- One of two beams that join the front and rear frames of a spraying hexacopter and carry its tank. Datum: the beam's middle; x fore and aft, y outward, z up.
- Frame floors lie at z -23; the front deck, and at the rear a post under the rear deck, at z +23. The frames' slots are 25.4 mm wide at their narrowest.
- M5 screws from above and below at x ±93 and ±133, y 0. Tapped blocks, 52 mm long and centred on x ±113, will be bonded inside to take them, made to suit the beam.
- At the front end only: M4 clip screws from outside, 103 and 123 mm from the middle at z +0.9, and the tip of an M3 cover screw from above at 113 mm, y +0.5.
- A tank catch hangs from a 7 mm rivet nut below, at x 0, y -1.5.
- Two 6.5 mm power cables and some thin leads run from end to end.
- Bending: up to 117 N m in the upright plane.
- Wet with spray. 6,000 a year, for left and right sides.

The beam must be stiff upright, hollow for cables and the same for both sides. Extruded box section in 6061-T6 does all three: it is sawn to 286 mm, drilled in a jig and anodised against the spray.

The height of 46 mm fills the space between floor and deck, and 25 mm fits the slots. The 2.5 mm wall leaves 20 by 41 mm inside for blocks and cables. The weakest free section is at the middle, where the rivet nut's hole cuts the lower wall. There 117 N m on about 3,100 mm³ gives 38 MPa, far below the yield of about 240 MPa, so a thicker wall would only add weight.

Clip and cover holes are needed only at the front, but I drill them at both ends. Turned end for end, one part then serves left and right.

The M5 holes are 5.5 mm clearance, since the threads are in the blocks.

The part in OpenSCAD (millimetres):

```openscad
// Side beam. Its +y face looks outward; the feeders run inside.

$fn = 96;

// clearance holes for M4 and M5
CLEAR_M4 = 4.5;
CLEAR_M5 = 5.5;
BEAM_Y = 112.5;
BEAM_W = 25;
BEAM_H = 46;
BEAM_WALL = 2.5;
BEAM_END = 143;
LEG_X = 113;
LEG_BOLT = 20;
SIDE_SCREW = [-LEG_X, 113];
CLIP_X = LEG_X;
CLIP_HOLES = [-10, 10];
CLIP_DROOP = 0.9;
CATCH_Y = 111;
RIVET_NUT = [7, 11]; // M5

BEAM_SCREW_X = [for (end = [-1, 1], dx = [-LEG_BOLT, LEG_BOLT]) end * LEG_X + dx];
BEAM_CLIP_X = [for (end = [-1, 1], dx = CLIP_HOLES) end * CLIP_X + dx];
CATCH_HOLE = [0, CATCH_Y - BEAM_Y];

// An upright hole, d across, from z = low to z = high.
module pin(at, low, high, d) {
    translate([at[0], at[1], low])
        cylinder(d = d, h = high - low);
}

module rounded_rectangle(w, h, r) {
    offset(r = r)
        square([w - 2 * r, h - 2 * r], center = true);
}

difference() {
    rotate([90, 0, 90])
        linear_extrude(height = 2 * BEAM_END, center = true)
            difference() {
                rounded_rectangle(BEAM_W, BEAM_H, 3);
                rounded_rectangle(BEAM_W - 2 * BEAM_WALL, BEAM_H - 2 * BEAM_WALL, 0.5);
            }

    for (x = BEAM_SCREW_X)
        pin([x, 0], -BEAM_H, BEAM_H, CLEAR_M5);

    // room for the cover's screw
    for (x = [-LEG_X, LEG_X])
        pin([x, SIDE_SCREW[1] - BEAM_Y], 0, BEAM_H, 4);

    for (x = BEAM_CLIP_X)
        translate([x, 0, CLIP_DROOP])
            rotate([-90, 0, 0])
                cylinder(d = CLEAR_M4, h = BEAM_W);

    pin(CATCH_HOLE, -BEAM_H, 0, RIVET_NUT[0]);
}
```
